The elbow of a folding arm needs a cover on top, so that dust stays in and cleaning alcohol stays out. Take the elbow axis and the link's flat top face as datum, in mm.

A shaft flange of diameter 82 stands 8 above that face. Round it, eight screw holes of diameter 9.5 lie on a circle of 148, open at the top; they have to be covered too. The flat face ends at radius 93. The load carrier passes over the elbow, its underside about 80 above the face.

The cover turns with the link and carries no load beyond a hand that wipes it. It has to come off from above, to reach the shaft and the screws. The room is ISO class 6, at 20 to 25 °C. Each carriage has two elbows and we build 24 carriages a year, so 48 covers.

This is a round, unloaded cover, so it is turned from aluminium 6061 from both sides, drilled on the mill and painted.

It is 180 mm across, which keeps it on the link's flat face, and 11 mm high, far below the passing carrier. A recess 8.5 mm deep clears the shaft's flange by 0.5 mm and leaves a top 2.5 mm thick.

The recess is 136 mm wide. That leaves a solid rim from radius 68 to 90, and the open screw holes, which reach from radius 69.25 to 78.75, lie wholly under it.

Six M3 screws on a circle of 164 hold the cap, just outside those holes. Their heads are sunk below the top face. The upper edge is rounded by 4.5 mm, and the counterbores end just inside the rounding.

CAD program (build123d, mm):

```python
"""Elbow cap."""

import math
from collections import namedtuple
from functools import cache
from build123d import *

CUT = Mode.SUBTRACT
HERE = Location()
WAY = {"+x": Rot(0, 90, 0), "-x": Rot(0, -90, 0), "+y": Rot(-90, 0, 0), "-y": Rot(90, 0, 0), "+z": Rot(0, 0, 0), "-z": Rot(180, 0, 0)}
CAP = "ISO4762"
SUNK = "ISO10642"
CLEARANCE = {3: 3.4, 4: 4.5, 5: 5.5, 6: 6.6, 8: 9}
COUNTERBORE = {3: 6.5, 4: 8, 5: 9.5, 6: 11, 8: 14}
Row = namedtuple("Row", "head d length grip sink seats")


def screws(head, d, length, way, points, grip, sink=0, frames=(HERE,)):
    """Screws whose heads look along way and bear at the points, in each of the frames."""
    return Row(head, d, length, grip, sink, [frame * Pos(*p) * WAY[way] for frame in frames for p in points])


def polar(radius, angle):
    return radius * math.cos(math.radians(angle)), radius * math.sin(math.radians(angle))


def bolt_circle(diameter, count, z, start=0):
    return [(*polar(diameter / 2, start + 360 * k / count), z) for k in range(count)]


OUTER_H = 38
OUTER_TOP_AT = Pos(0, 0, OUTER_H)
ELBOW_CAP_D = 180
ELBOW_CAP_T = 11
ELBOW_CAP_ROOM = 136
ELBOW_FLANGE_T = 8
ELBOW_CAP_SCREWS = screws(CAP, 3, 10, "+z", bolt_circle(164, 6, OUTER_H + 5, 30), 5, 6)


def outline(plane, corners):
    """A sketch through corners (u, v), (u, v, radius) or (u, v, chamfer)."""
    with BuildSketch(plane) as sketch:
        Polygon(*[corner[:2] for corner in corners], align=None)
        for u, v, edge in (corner for corner in corners if len(corner) == 3):
            (fillet if edge > 0 else chamfer)(min(sketch.vertices(), key=lambda p: math.hypot(p.X - u, p.Y - v)), abs(edge))
    return sketch.sketch


def turned(profile, mode=Mode.ADD):
    """A body turned about z from corners (radius, z)."""
    revolve(outline(Plane.XZ, profile), Axis.Z, mode=mode)


def seats_in(row, place):
    """The row's seats in the coordinates of the piece that stands at place."""
    return [place.inverse() * seat for seat in row.seats]


def sink_holes(profile, seats):
    with BuildPart() as tool:
        turned(profile)
    with Locations(*seats):
        add(tool.part, mode=CUT)


def clear(row, place=HERE):
    """Clearance holes for a row of screws, with their counterbores or countersinks."""
    r = CLEARANCE[row.d] / 2
    if row.head == SUNK:
        mouth = [(r, r - 1.12 * row.d), (1.12 * row.d, 0), (0, 0)]
    elif row.sink:
        mouth = [(r, 0), (COUNTERBORE[row.d] / 2, 0), (COUNTERBORE[row.d] / 2, row.sink), (0, row.sink)]
    else:
        mouth = [(r, 0), (0, 0)]
    sink_holes([(0, -row.grip - 0.5), (r, -row.grip - 0.5), *mouth], seats_in(row, place))


@cache
def make_elbow_cap():
    room = ELBOW_CAP_ROOM / 2
    with BuildPart() as part:
        turned([(0, ELBOW_FLANGE_T + 0.5), (room, ELBOW_FLANGE_T + 0.5), (room, 0), (ELBOW_CAP_D / 2, 0), (ELBOW_CAP_D / 2, ELBOW_CAP_T, 4.5), (0, ELBOW_CAP_T)])
        clear(ELBOW_CAP_SCREWS, OUTER_TOP_AT)
    return part.part


result = make_elbow_cap()
```
